- Inner jaw of the brake that holds a camera crane's boom. Datum: the inner face of the fixed upright, and the axis of the brake lever's M8 stud, which comes through it.
- Brake plate: 4 mm steel, its faces 1 and 5 mm from the upright. Its rim ends 19 mm below the stud. The bush passes through a curved slot in it, 16 mm wide, which runs on past the linings both ways.
- Lining between plate and this part: a ring 36 mm outside, 16 inside and 2 thick. Another lies between plate and upright.
- A hardened bush, 15 mm across, surrounds the stud and ends 6 mm from the upright.
- A shoulder screw stands in the upright 35 mm below the stud: 10 mm diameter, 30 mm long.
- The lever must be able to tighten without a second tool.
- Clamping force: about 3.1 kN, for 260 N m on the boom.
- Rain and dust; 60 a year.

Since nobody can hold a nut behind the plate, the shoe is the nut. It is milled from 6061, 20 mm thick, and tapped M8 for the lever's stud. The shoulder screw runs through a 10.4 mm hole below the plate's rim. It keeps the shoe from turning and lets it float towards the plate.

The lining is bonded into a pocket 1 mm deep, so its edge is held and 1 mm stands proud. Its ring has 817 mm² of area, but the plate's slot crosses it and leaves two segments of 231 mm² each to bear, so 3.1 kN presses them with 6.7 MPa.

The bush ends 1 mm from the pocket's floor. Once both linings had worn by that much together, the shoe would strike it and the brake would stop gripping. A relief 17 mm wide and 6 mm deep gives the bush room, and still leaves 14 mm of thread. The outline is a plain rounded rectangle, 42 by 68 mm.

CAD program (FreeCAD, mm):

```python
"""Brake shoe. The brake lever's nut: it floats on a shoulder screw, which keeps it from turning. Its lining is bonded in, and it is relieved to clear the stop bush.
The origin is on the boom's pivot axis, midway across the boom: the upright's inner face is at x = 82, and the stud's axis runs along x at z = -120."""

import FreeCAD as App
import Part
from FreeCAD import Vector

BOND = 0.1
BRAKE_R = 120
BRAKE_STUD = 8
BRAKE_RIM = 19
LINING_D, LINING, LINING_SEAT = 36, 2, 1
STOP_BUSH = 15
CROSS_HALF = 77

SHOE_GUIDE_Z = -BRAKE_R - BRAKE_RIM - 16
SHOE_FACE, SHOE_T, BUSH_RELIEF = CROSS_HALF - LINING + LINING_SEAT, 20, 6
SHOE_GUIDE = (10, 30)  # shoulder diameter and length


def drill(z, d, depth):
    """A hole's cylinder, going into the shoe from its face."""
    return Part.makeCylinder(d / 2, depth, Vector(SHOE_FACE, 0, z), Vector(-1, 0, 0))


width = LINING_D + 6
height = LINING_D / 2 + 15 - BRAKE_R - SHOE_GUIDE_Z
top = LINING_D / 2 + 3 - BRAKE_R

shoe = Part.makeBox(SHOE_T, width, height, Vector(SHOE_FACE - SHOE_T, -width / 2, top - height))
shoe = shoe.makeFillet(8, [e for e in shoe.Edges if e.BoundBox.XLength > SHOE_T / 2])
shoe = shoe.cut(drill(SHOE_GUIDE_Z, SHOE_GUIDE[0] + 0.4, SHOE_T))
shoe = shoe.cut(drill(-BRAKE_R, LINING_D + 2 * BOND, LINING_SEAT))
shoe = shoe.cut(drill(-BRAKE_R, STOP_BUSH + 2, BUSH_RELIEF))
shoe = shoe.cut(drill(-BRAKE_R, BRAKE_STUD, SHOE_T))

result = shoe.removeSplitter()
Part.show(result)
```
